Background: a ball launcher has two wheels, each a soft rubber tyre on a stiff centre, driven directly by a small motor. This is the centre.

Heights are from the tyre's lower face, upward.

- Shaft: plain, 2 mm in diameter, ending at height 5.9. It drives with up to 6 mN m and is all that holds the wheel.
- The wheel's height must come right by pushing it home.
- Below: the motor's boss, 6.1 mm across, up to -0.6; two screw heads up to +0.7, reaching 8 mm from the axis.
- Tyre: 29 mm outside, 11 mm wide, with three grooves 0.3 mm deep round the middle of its tread. It must stay on at 11,200 rpm, where about 3 g of rubber pulls outward, and it needs at least 1 mm of rubber everywhere.
- Keep it light. The mould opens straight.
- Quantity: 6,000 a year.

Friction alone can't be trusted to hold a soft tyre at 11,200 rpm, so the hub is made for a tyre moulded on to it. Polypropylene is the choice because a thermoplastic rubber welds to it.

Round the 21.5 mm rim runs a ring, 26 mm outside, 24 inside and 1.2 thick, on ten short arms. Rubber flows through the gaps and is locked in even if the weld fails. The ring leaves 1.5 mm to the tyre's surface, and 1.2 mm where a tread groove runs over its edge.

The bore is 1.9 mm, a press fit on the 2 mm shaft. It is blind and ends at height 5.9, so the shaft's end on the web sets the wheel's height. Its 5 mm boss starts at 0.5, clear of the motor. The rim is hollow below, 19.3 mm inside, and passes round the screw heads.

The web has five pairs of 1.6 mm spokes with windows between them to save mass. Windows, boss and ring all release in a straight pull.

The part in CadQuery (millimetres):

```python
"""Hub."""

import math

import cadquery as cq

DRAFT = 0.5  # degrees, on moulded walls
LEAD_IN, ROOT_R = 0.3, 0.4  # chamfers at bores; inside corners of mouldings
SHEET = 2
FOOT_H = 15
POST_H = 30
LOWER_TOP = FOOT_H + SHEET
UPPER_Z = LOWER_TOP + POST_H
UPPER_TOP = UPPER_Z + SHEET
SHAFT_D = 2
SHAFT_OUT = 8.1
HOLDER_H = 19
HOLDER_ROOF = 1.2
MOTOR_Z = UPPER_TOP + HOLDER_H - HOLDER_ROOF
WHEEL_Z = UPPER_TOP + HOLDER_H + 1
TYRE_W = 11
RIM_D, RIM_BORE = 21.5, 19.3
DISH_RIM, DISH_MID, DISH_FLAT = 0.8, 2, 7
SPOKE_PAIRS, SPOKE_W, WINDOW_W, WINDOW_FROM, WINDOW_R = 5, 1.6, 3.5, 4.4, 0.35
WEB_Z = MOTOR_Z + SHAFT_OUT - WHEEL_Z  # the shaft's end stops on the web
HUB_BOSS_D, HUB_BOSS_Z = 5, 0.5  # clear of the motor's boss on the shortest shaft
HUB_BORE = SHAFT_D - 0.1  # pressed on the motor's plain shaft
RIM_LEAN = 0.08  # draft of the rim, from the web to either end
RING_D, RING_BORE, RING_T, RING_ARMS, RING_ARM_W = 26, 24, 1.2, 10, 2


def key_ring():
    """The slotted ring round the hub's rim, in line with its web."""
    return (
        cq.Workplane("XY", origin=(0, 0, WEB_Z))
        .circle(RING_D / 2)
        .circle(RING_BORE / 2)
        .extrude(RING_T)
        .polarArray((RIM_D + RING_BORE) / 4, 0, 360, RING_ARMS)
        .rect(RING_D / 2 - RIM_D / 2, RING_ARM_W)
        .extrude(RING_T)
    )


def round_window(z, inset):
    """Outline of the round-ended window on +x, at height z, drawn in by inset."""
    r = RIM_BORE / 2 - inset
    h = WINDOW_W / 2 - inset
    start = WINDOW_FROM + WINDOW_W / 2
    end = math.sqrt(r**2 - h**2)
    return (
        cq.Workplane("XY", origin=(0, 0, z))
        .moveTo(start, h)
        .threePointArc((start - h, 0), (start, -h))
        .lineTo(end, -h)
        .threePointArc((r, 0), (end, h))
        .close()
        .val()
    )


def corner_window(z, inset):
    """Outline of the three-cornered window, centred on +x, at height z, drawn in by inset."""
    r = RIM_BORE / 2 - inset
    corner_r = WINDOW_R - inset
    half = math.pi / SPOKE_PAIRS
    side = half + math.pi / 2  # direction square to the upper side
    reach = WINDOW_W / 2 + SPOKE_W + WINDOW_R  # from a spoke pair's axis to the corners' centres
    tip = reach / math.sin(half)
    outer = RIM_BORE / 2 - WINDOW_R
    turn = half - math.asin(reach / outer)
    cx, cy = outer * math.cos(turn), outer * math.sin(turn)
    mid = (side + turn) / 2

    tip_x, tip_y = tip + corner_r * math.cos(side), corner_r * math.sin(side)
    side_x, side_y = cx + corner_r * math.cos(side), cy + corner_r * math.sin(side)
    mid_x, mid_y = cx + corner_r * math.cos(mid), cy + corner_r * math.sin(mid)
    rim_x, rim_y = r * math.cos(turn), r * math.sin(turn)
    return (
        cq.Workplane("XY", origin=(0, 0, z))
        .moveTo(tip_x, tip_y)
        .threePointArc((tip - corner_r, 0), (tip_x, -tip_y))
        .lineTo(side_x, -side_y)
        .threePointArc((mid_x, -mid_y), (rim_x, -rim_y))
        .threePointArc((r, 0), (rim_x, rim_y))
        .threePointArc((mid_x, mid_y), (side_x, side_y))
        .close()
        .val()
    )


RIM_FACE = [(RIM_D / 2, 0), (RIM_D / 2 + RIM_LEAN, WEB_Z), (RIM_D / 2 + RIM_LEAN, WEB_Z + RING_T), (RIM_D / 2, TYRE_W)]

inner, boss, bore = RIM_BORE / 2, HUB_BOSS_D / 2, HUB_BORE / 2
hub = (
    cq.Workplane("XZ")
    .polyline([
        (0, WEB_Z), (bore, WEB_Z), (bore, HUB_BOSS_Z + LEAD_IN), (bore + LEAD_IN, HUB_BOSS_Z), (boss, HUB_BOSS_Z), (boss + RIM_LEAN, WEB_Z),
        (inner, WEB_Z), (inner + RIM_LEAN, 0), *RIM_FACE,
        (inner + RIM_LEAN, TYRE_W), (inner + RIM_LEAN / 2, TYRE_W - DISH_RIM), (DISH_FLAT / 2, TYRE_W - DISH_MID), (0, TYRE_W - DISH_MID),
    ])
    .close()
    .revolve(360, (0, 0, 0), (0, 1, 0))
)
# Root of the boss on the web
hub = (
    hub.edges("%CIRCLE")
    .filter(lambda e: abs(e.radius() - (boss + RIM_LEAN)) < 1e-3)
    .fillet(ROOT_R)
)
hub = hub.union(key_ring())

# Five pairs of parallel spokes: a round-ended window within each pair, a three-cornered one between pairs
depth = TYRE_W - WEB_Z + 0.5
narrowing = depth * math.tan(math.radians(2 * DRAFT))
within, between = (
    cq.Solid.makeLoft([outline(TYRE_W, 0), outline(TYRE_W - depth, narrowing)], True)
    for outline in (round_window, corner_window)
)
for i in range(SPOKE_PAIRS):
    angle = i * 360 / SPOKE_PAIRS
    hub = hub.cut(cq.Workplane(obj=within).rotate((0, 0, 0), (0, 0, 1), angle))
    hub = hub.cut(cq.Workplane(obj=between).rotate((0, 0, 0), (0, 0, 1), angle + 180 / SPOKE_PAIRS))

result = hub
```
